- One side wall of the sliding inner box of a robot's telescopic arm. It also carries one end of the wrist's pivot.
- Datum: wrist axis; distances run back along the arm, heights from the axis, in mm.
- Pivot: 14 mm spigot and four M5 threads on a 26 circle.
- Box floor and roof, 8 thick, centred at heights ±36: M4 at 164, 353 and 567; 4 mm dowels at 123 and 503. The box is 80 high and ends at 577.
- Bulkhead: M5 at 60, heights ±17.
- Ball slide outside: M4 at 114, 329 and 544, height 0.
- Actuator pin, 10 mm, at 308. Wear pad: M4 at 534 and 550, height 36.
- The wrist turns inside; its flank is 2 mm from this wall's inner face if that stands 53 from the arm's middle. The slide needs the outer face at 57.
- Load: 47 N m of bending. Outdoors. Thirty a year.

The neighbours leave 4 mm between the wrist and the slide, so the wall is 4 mm 6061-T6. At a pair of floor and roof screws, two 4.5 mm holes near the edges cut the section modulus to about 3,100 mm³, and 47 N m gives 15 MPa.

All features are through holes, so the laser cuts the part in one pass, and black powder coat finishes it. Threads lie in the neighbours.

Dowels set the box true. The rear pair gets round 4.2 mm holes. The front pair gets slots 1 mm longer, so that a small error in the 380 mm between them cannot jam the assembly. Screw holes have clearance and only clamp.

The front end is a half circle of 40 mm radius about the wrist axis, which keeps full height round the pivot's screws. The spigot's hole is 14.2 mm and the actuator pin's 10.2 mm.

The part in FreeCAD (millimetres):

```python
"""Left inner side. x runs forward along the arm and y up; the wrist axis lies at x = 903, y = 40."""

import math
import FreeCAD as App
import Part
from FreeCAD import Vector

CLEAR = {2.5: 2.9, 3: 3.4, 4: 4.5, 5: 5.5, 6: 6.6, 8: 9, 10: 11}  # clearance holes, ISO 273 medium
DOWEL = 4


def sin(angle):
    return math.sin(math.radians(angle))


def cos(angle):
    return math.cos(math.radians(angle))


def ring_of(circle, count=4, first=45):
    """Evenly spaced places on a bolt circle."""
    return [(circle / 2 * cos(first + 360 * k / count), circle / 2 * sin(first + 360 * k / count)) for k in range(count)]


BOOM_FRONT = 664
WEB_T = 8
INNER_DOWELS = (400, 780)
REACH_SHUT = 405
REACH_OUT = 160
REACH_U = 30
INNER_RAIL_HOLES = (35, 250, 465)
INNER_RAIL_U = [BOOM_FRONT + REACH_OUT - h for h in INNER_RAIL_HOLES]
INNER_T, INNER_H, INNER_REAR, INNER_END, WRIST_U = 4, 80, 326, 847, 903
AXIS_W = INNER_H / 2
INNER_SCREWS, BULKHEAD_SCREWS = (336, 550, 739), (23, 57)
TAIL_PAD_SCREWS = (353, 369)
ROD_U = REACH_U + REACH_SHUT + REACH_OUT
OUTPUT_D = 14
OUTPUT_BOLTS = 26


def holes(d, places):
    return [Part.makeCylinder(d / 2, INNER_T + 2, Vector(x, y, -INNER_T / 2 - 1)) for x, y in places]


def line(a, b):
    return Part.LineSegment(Vector(*a), Vector(*b)).toShape()


def arc(a, b, c):
    return Part.Arc(Vector(*a), Vector(*b), Vector(*c)).toShape()


def prism(edges, z, height):
    face = Part.Face(Part.Wire(edges))
    face.translate(Vector(0, 0, z))
    return face.extrude(Vector(0, 0, height))


def slot(x, y, length, d):
    """A slot along x, its length taken between the centres of its ends."""
    h, r = length / 2, d / 2
    return prism([
        line((x - h, y - r), (x + h, y - r)),
        arc((x + h, y - r), (x + h + r, y), (x + h, y + r)),
        line((x + h, y + r), (x - h, y + r)),
        arc((x - h, y + r), (x - h - r, y), (x - h, y - r)),
    ], -INNER_T / 2 - 1, INNER_T + 2)


def dowel_seats(stations, heights):
    """A hole for the rear dowel of each plate, and a slot for its front one."""
    return holes(DOWEL + 0.2, [(stations[0], w) for w in heights]) + [slot(stations[1], w, 1, DOWEL + 0.2) for w in heights]


INNER_WEBS = (WEB_T / 2, INNER_H - WEB_T / 2)  # middles of its floor and roof


def inner_side():
    r = 2  # rear corners
    m = r * (1 - cos(45))
    plate = prism([
        line((INNER_REAR + r, 0), (WRIST_U, 0)),
        arc((WRIST_U, 0), (WRIST_U + INNER_H / 2, AXIS_W), (WRIST_U, INNER_H)),
        line((WRIST_U, INNER_H), (INNER_REAR + r, INNER_H)),
        arc((INNER_REAR + r, INNER_H), (INNER_REAR + m, INNER_H - m), (INNER_REAR, INNER_H - r)),
        line((INNER_REAR, INNER_H - r), (INNER_REAR, r)),
        arc((INNER_REAR, r), (INNER_REAR + m, m), (INNER_REAR + r, 0)),
    ], -INNER_T / 2, INNER_T)
    cuts = dowel_seats(INNER_DOWELS, INNER_WEBS)
    cuts += holes(10.2, [(ROD_U, AXIS_W)])
    cuts += holes(CLEAR[4], [(u, AXIS_W) for u in INNER_RAIL_U] + [(u, w) for u in INNER_SCREWS for w in INNER_WEBS] + [(u, INNER_WEBS[1]) for u in TAIL_PAD_SCREWS])
    cuts += holes(CLEAR[5], [(INNER_END - WEB_T / 2, w) for w in BULKHEAD_SCREWS])
    return plate.cut(cuts)


plate = inner_side()
cuts = holes(OUTPUT_D + 0.2, [(WRIST_U, AXIS_W)])
cuts += holes(CLEAR[5], [(WRIST_U + u, AXIS_W + w) for u, w in ring_of(OUTPUT_BOLTS)])

result = plate.cut(cuts)
Part.show(result)
```
